A welding robot's waist is stopped by a steel bar with a nose that bends in a crash. This part covers the bar and its screws. Datum: the middle of the bar's seat, x toward the waist axis, z up.

- Bar: x ±15, y ±64, z 0 to 20.
- Nose: 20 thick, tapering from 34 wide at x 15 to 14 at x 95. Leave it at least 10 mm to bend to each side.
- M12 screw heads at y ±48 reach z 32.
- Two supports, 10 mm across, end at z 40; M5 screws at x 0, y ±28.
- A turning rim passes at x 67, above z 38. The base's roof lies at z −2.
- Knocks from hands and tools; welding spatter.
- 300 a year.

The cover must shield the bar yet never hold the nose. A U of 1.5 mm DC01 sheet does this with two parallel bends: laser-cut, bent, tumbled and powder-coated.

Its top, 140 mm long, rests on the supports at z 40, which leaves 8 mm over the M12 heads. Both walls hang to z 1, so they stay clear of the roof. The rear wall is whole and stands 1.5 mm behind the bar.

The front wall ends at x 58, 9 mm short of the turning rim. The nose is about 24 mm wide where it passes this wall, so I cut a gap 52 mm wide: 14 mm free on each side. The gap's upper edge is 2.5 mm above the nose. The ends stay open. Two 5.5 mm holes take the screws.

The part in CadQuery (millimetres):

```python
"""Stop guard, drawn upside down: the top's outer face lies on z = 0 and the walls rise. The origin is at x 20, z 41.5 from the middle of the bar's seat, and +x points away from the waist axis."""

import cadquery as cq

CLEAR = {5: 5.5}

STOP_X = -282  # seat of the waist stop
HOOD_T = 1.5

STOP_T = 20
GUARD_AT, GUARD_SPACER = -262, (5.3, 10, 20)  # the guard stands on two spacers: bore, outside, length
BEND_R = 1.5
KNEE = BEND_R + HOOD_T

GUARD_X, GUARD_Y, GUARD_H, GUARD_GAP = 35, 70, STOP_T + GUARD_SPACER[2] + HOOD_T - 1, 26  # the nose bends aside in the gap

inside = (
    cq.Workplane("XY", origin=(0, 0, HOOD_T))
    .box(2 * (GUARD_X + BEND_R), 2 * GUARD_Y, GUARD_H, centered=(True, True, False))
    .edges("|Y and <Z")
    .fillet(BEND_R)
)
gap = cq.Workplane("XY", origin=(-GUARD_X - BEND_R, 0, 19)).box(
    2 * KNEE, 2 * GUARD_GAP, GUARD_H, centered=(True, True, False)
)
holes = (
    cq.Workplane("XY")
    .pushPoints([(GUARD_AT - STOP_X, y) for y in (-28, 28)])
    .circle(CLEAR[5] / 2)
    .extrude(HOOD_T)
)

result = (
    cq.Workplane("XY")
    .box(2 * (GUARD_X + KNEE), 2 * GUARD_Y, GUARD_H, centered=(True, True, False))
    .edges("|Y and <Z")
    .fillet(KNEE)
    .cut(inside)
    .cut(gap)
    .edges("|X")
    .filter(lambda e: e.Center().z > KNEE)
    .fillet(2)
    .cut(holes)
)
```
